- Coloured hood over the metal lid of a warehouse robot; it hides the lid's edges and fittings. It carries no load.
- Roof surface at height 902 above the rails, x and y from its middle.
- Fixing points, M4, at height 822: x ±357 with y 0 and ±175; y ±272 with x 0.
- Must stay clear: charge pad 220 x 260 in the middle; lamp 53 across at (-294, -146); aerials 15 across at (-252, -184) and (245, 186), 24 across at (297, -160).
- Must be reached by hand: stop button 36 across at (290, 172), rotary switch 80 across at (175, 160).
- Corner posts end at height 805. The lid tilts 45° about x 340, height 768; a cover below it ends at 755.
- Nothing, screws included, beyond x ±378 or y ±278.
- 400 a year, without a large mould.

A hood 721 x 551 would need a very large injection mould, so it is vacuum formed from coloured flame-retardant ABS, about 2.7 thick. The openings are routed, and the skirt is drilled in a jig.

The lower band leans 3° for release. Above height 836 the sides slope inwards more, and corners of generous radius keep the sheet from thinning there. The top lies on the metal roof, which supports it.

The skirt ends at 807, 2 above the posts. Across y it reaches 275.7 and its screw heads 277.3, inside the limit. When the lid is tilted, the hinge-side edge comes down to about 781, still clear of the cover below.

The pad has 3 of clearance all round, the lamp 3.5. Switch, stop button and one aerial share a single rounded opening, 199 x 100, so that a hand reaches both controls. The two other aerials have 30 mm holes. Eight screws hold the hood.

The part in CadQuery (millimetres):

```python
"""Cap."""

import math
import cadquery as cq

CLEAR = {3: 3.4, 4: 4.5, 5: 5.5, 6: 6.6, 8: 9, 12: 13.5}  # ISO 273 clearance holes

COVER_DRAFT = 3
LID_TOP = 902
CAP_T, CAP_FOOT, CAP_BAND, CAP_SLOPE, CAP_CORNER, CAP_EDGE = 2.7, 807, 836, 12, 36, 8
CAP_HALF_X, CAP_HALF_Y, CAP_SCREW_Z, CAP_END_SCREWS = 357, 272, 822, (-175, 0, 175)  # inside, at the screws
PAD_W = 220
PAD_L = 260
LAMP_AT, WHIP_AT, STOP_AT, ISOLATOR_AT = (-294, -146), (297, -160), (290, 172), (175, 160)
AERIALS = [(-252, -184), (245, 186)]


def patch(x0, x1, y0, y1, r):
    return (
        cq.Workplane("XY")
        .center((x0 + x1) / 2, (y0 + y1) / 2)
        .rect(abs(x1 - x0), abs(y1 - y0))
        .extrude(2 * LID_TOP)
        .edges("|Z")
        .fillet(r)
    )


def cap_form(wall):
    lean = math.tan(math.radians(COVER_DRAFT))
    rows = [
        (CAP_FOOT, (CAP_SCREW_Z + 4 - CAP_FOOT) * lean),
        (CAP_BAND, (CAP_SCREW_Z + 4 - CAP_BAND) * lean),
        (LID_TOP + wall, -CAP_SLOPE - wall / 6),
    ]
    sections = [
        cq.Sketch()
        .rect(2 * (CAP_HALF_X + out + wall), 2 * (CAP_HALF_Y + out + wall))
        .vertices()
        .fillet(CAP_CORNER + out + wall)
        .reset()
        .moved(cq.Location(cq.Vector(0, 0, z)))
        for z, out in rows
    ]
    return (
        cq.Workplane("XY")
        .placeSketch(*sections)
        .loft(ruled=True)
        .faces(">Z")
        .edges()
        .fillet(CAP_EDGE + wall)
    )


def cap_openings():
    pad = patch(-PAD_W / 2 - 3, PAD_W / 2 + 3, -PAD_L / 2 - 3, PAD_L / 2 + 3, 5)
    isolator = patch(ISOLATOR_AT[0] - 50, STOP_AT[0] + 34, ISOLATOR_AT[1] - 48, ISOLATOR_AT[1] + 52, 40)
    lamp = cq.Workplane("XY").pushPoints([LAMP_AT]).circle(30).extrude(2 * LID_TOP)
    aerials = cq.Workplane("XY").pushPoints([AERIALS[0], WHIP_AT]).circle(15).extrude(2 * LID_TOP)
    return pad.union(isolator).union(lamp).union(aerials)


end_screws = (
    cq.Workplane("YZ", origin=(0, 0, CAP_SCREW_Z))
    .pushPoints([(y, 0) for y in CAP_END_SCREWS])
    .circle(CLEAR[4] / 2)
    .extrude(CAP_HALF_X + 5, both=True)
)
side_screws = (
    cq.Workplane("XZ", origin=(0, 0, CAP_SCREW_Z))
    .circle(CLEAR[4] / 2)
    .extrude(CAP_HALF_Y + 5, both=True)
)

result = (
    cap_form(CAP_T)
    .cut(cap_form(0))
    .cut(cap_openings())
    .cut(end_screws)
    .cut(side_screws)
)
```
